This pinion links the second and third meshes of a miniature servo. It spins on a hardened 1.5 mm spindle at up to 1,170 rpm, greased.

Measure heights from its lower end, which rests on a plastic pad. A bronze wheel, 1.2 mm thick with a 3 mm hole, must be fixed on it from 0.1 to 1.3 mm. The steel wheel that it drives lies from 1.65 to 2.85 mm, on an axis 5.85 mm away, module 0.3. That wheel will be cut to suit: 30 or 31 teeth, profile shift -0.5. The reduction must be at least 3.2:1. The output shaft's end sits on top at 3.2 mm.

At stall it passes 56 mN m, which is 41.5 N at the teeth. Fitting a horn pushes 50 N down through it. Yearly need: 100,000.

The centre distance allows 39 teeth in all. With 8 on this side, only 0.215 mm of rim would be left round the 1.52 mm bore. Nine teeth leave 0.365 mm and still give 30:9, or 3.33:1.

At stall, 41.5 N on a 1.2 mm face makes about 1,930 MPa between steel flanks. That needs a hard case, so the material is 16MnCr5. The part is turned and hobbed soft, hardened, then ground on the stub. Hardening and the wheel's press close the bore by about 0.01 mm, half its running play, so it is lapped back to 1.52 mm with the wheel on.

The teeth run the full 3.2 mm. Over the lowest 1.3 mm they are turned down to 3.02 mm, which presses 0.02 mm tight into the wheel's hole. The remaining tooth tips bite into the bronze, and the shoulder sets the wheel's height. With over 1 mm of grip, no rivet is used.

Flat ends pass the horn's push straight down to the pad.

CAD program (FreeCAD, mm):

```python
"""Centre pinion."""

import math
import FreeCAD as App
import Part
from FreeCAD import Vector

MODULE = 0.3  # the finest hob, so the first meshes have it too
PRESSURE_ANGLE = 20
SHIFT = 0.5  # plus on the pinions, minus on the wheels
BACKLASH = 0.01  # off the teeth of the pinions and of the output wheel
TOPPING = 0.1  # off the pinions' diameter, to keep a land on the tips
CENTRE_PINION_TEETH = 9  # one more, for a rim round the spindle
BOTTOM_FACE = 0.5
CENTRE_FACE = 1.2
TOP_FACE = 1.2
WHEEL_GAP = 0.35  # between wheels that overlap
RUNNING_PLAY = 0.02  # on the diameter
CENTRE_HOLE = 3  # in the bronze wheel, reamed; the stub's teeth grip it like a knurl
PRESS = 0.02  # interference of the stubs and of the spindle
BREAK = 0.1  # chamfer on small turned edges; a stub stands out of its wheel by as much
TOOTH_LEAD = 0.2  # chamfer where a wheel slides into mesh
BOTTOM_Z = 14.85
CENTRE_Z = BOTTOM_Z + BOTTOM_FACE + WHEEL_GAP
TOP_Z = CENTRE_Z + CENTRE_FACE + WHEEL_GAP
OUTPUT_Z = TOP_Z + TOP_FACE + WHEEL_GAP
CENTRE_PINION_L = OUTPUT_Z - CENTRE_Z + BREAK
SPINDLE_D = 1.5
SPINDLE_BORE = SPINDLE_D + RUNNING_PLAY


def polar(radius, angle):
    return Vector(radius * math.cos(math.radians(angle)), radius * math.sin(math.radians(angle)), 0)


def pinion_d(teeth):
    return MODULE * (teeth + 2 + 2 * SHIFT) - TOPPING


def spline(points):
    curve = Part.BSplineCurve()
    curve.interpolate(points)
    return curve.toShape()


def tooth_gaps(teeth, shift, tip_d, backlash=BACKLASH):
    """The gaps of an involute gear that has a tooth on +X."""
    pitch_r = MODULE * teeth / 2
    alpha = math.radians(PRESSURE_ANGLE)
    base_r = pitch_r * math.cos(alpha)
    root_r = pitch_r - MODULE * (1.25 - shift)
    half_tooth = (math.pi / 2 + 2 * shift * math.tan(alpha) - backlash / MODULE) / teeth

    def flank(r):
        roll = math.acos(min(1, base_r / r))
        return polar(r, math.degrees(math.pi / teeth - half_tooth - (math.tan(alpha) - alpha) + (math.tan(roll) - roll)))

    foot_r, end_r = root_r + 0.45 * MODULE, tip_d / 2 + BACKLASH
    upper = [flank(foot_r + (end_r - foot_r) * k / 5) for k in range(6)]
    lower = [Vector(p.x, -p.y, 0) for p in upper]
    outside = Vector(end_r + MODULE, 0, 0)

    # The hob leaves a pinion's root deep at its sides, where the wheel's tips pass
    foot = upper[0]
    corner_x = root_r - (foot.x - root_r) / 6
    root = Part.BezierCurve()
    root.setPoles([upper[0], Vector(corner_x, foot.y, 0), Vector(corner_x, -foot.y, 0), lower[0]])
    root.setWeight(2, 2)
    root.setWeight(3, 2)

    gap = Part.Face(Part.Wire([
        spline(upper),
        Part.LineSegment(upper[-1], outside).toShape(),
        Part.LineSegment(outside, lower[-1]).toShape(),
        spline(lower),
        root.toShape(),
    ]))
    return [gap.rotated(Vector(0, 0, 0), Vector(0, 0, 1), (180 + 360 * k) / teeth) for k in range(teeth)]


teeth = CENTRE_PINION_TEETH
length = CENTRE_PINION_L
face = CENTRE_FACE
hole = CENTRE_HOLE
bore = SPINDLE_BORE

tip_d = pinion_d(teeth)
stub_r, tip_r, shoulder = (hole + PRESS) / 2, tip_d / 2, face + BREAK
outline = [(bore / 2, BREAK), (bore / 2 + BREAK, 0), (stub_r - BREAK, 0), (stub_r, BREAK), (stub_r, shoulder), (tip_r, shoulder),
           (tip_r, length - TOOTH_LEAD), (tip_r - TOOTH_LEAD, length), (bore / 2, length)]
profile = Part.Face(Part.makePolygon([Vector(x, 0, z) for x, z in outline + outline[:1]]))
# Start the turn in a tooth gap, so that the seam does not split a tooth
profile = profile.rotated(Vector(0, 0, 0), Vector(0, 0, 1), 180 / teeth)
blank = profile.revolve(Vector(0, 0, 0), Vector(0, 0, 1), 360)
gear = blank.cut([gap.extrude(Vector(0, 0, length)) for gap in tooth_gaps(teeth, SHIFT, tip_d)])

result = gear
Part.show(result)
```
